Each front castor of the sprayer has a one-sided leg. This part is that leg, from the castor's head down to the wheel's axle.

Measure from the point where the swivel axis crosses the head's level underside. The axle's centre is 250 mm behind and 335 mm below it. The wheel's middle plane contains the swivel axis. The tyre is 510 mm in diameter and 135 mm wide, and the leg must pass on its inboard side. The head's underside is 80 mm long fore and aft and reaches 165 mm inboard. A stub axle 40 mm in diameter crosses the leg and is welded to it.

At full bump the wheel pushes up with about 2.5 kN. The castor swings all the way round, in stubble and wet soil. Forty are needed each year.

The wheel's 2.5 kN acts 250 mm behind the leg's top and beside the leg, so the leg bends two ways at once. A closed section suits that, and also the twist.

I use S355 tube, 50 x 75 x 3 mm, with the 75 mm across the machine. Its middle is 122 mm inboard of the wheel's, which leaves about 17 mm to the tyre and keeps the top within the head's underside. At the top the trail gives 0.63 kN m, or 56 MPa, and the side offset 0.31 kN m, or at most 22 MPa more.

The tube slopes 36.7 degrees from vertical, and its top is cut by that angle to sit flat under the head. It is sawn and then drilled in a jig: one 40 mm hole through both walls, so that the stub axle is held at two places 72 mm apart. The tube runs 45 mm past the axle, to leave metal round the hole and room for the weld.

The part in CadQuery (millimetres):

```python
"""Castor shank.

It is drawn lying along x, from the middle of its top cut, which is 122 mm inboard of the point where the swivel axis crosses the head's underside.
x runs down the leg, y points backward and up, and z points inboard on the right castor.
"""

import math
import cadquery as cq

CASTOR_D = 510
TRAIL = 250
LEG_TUBE = (50, 75, 3)
HEAD_TUBE = (100, 80, 3)

CASTOR_SEAL = (40, 55, 7)
SPINDLE_D = CASTOR_SEAL[0]
HEAD_Z = 640
HEAD_LOW = HEAD_Z - HEAD_TUBE[0] / 2
SHANK_PAST = 45
SHANK_DROP = HEAD_LOW - CASTOR_D / 2
SHANK_AXLE = math.hypot(TRAIL, SHANK_DROP)  # from the top cut, along the leg

w, h, wall = LEG_TUBE
length = SHANK_AXLE + SHANK_PAST
slope = TRAIL / SHANK_DROP  # of the top cut, which butts on the head's underside

bore = (
    cq.Workplane("YZ", origin=(-2 * w, 0, 0))
    .rect(w - 2 * wall, h - 2 * wall)
    .extrude(length + 4 * w)
    .edges("|X")
    .fillet(wall)
)
top_cut = (
    cq.Workplane("XY")
    .polyline([(-w * slope, -w), (w * slope, w), (-2 * w, w), (-2 * w, -w)])
    .close()
    .extrude(h, both=True)
)
spindle_hole = (
    cq.Workplane("XY")
    .center(SHANK_AXLE, 0)
    .circle(SPINDLE_D / 2)
    .extrude(w, both=True)
)

result = (
    cq.Workplane("YZ", origin=(-w, 0, 0))
    .rect(w, h)
    .extrude(w + length)
    .edges("|X")
    .fillet(2 * wall)
    .cut(bore)
    .cut(top_cut)
    .cut(spindle_hole)
)
```
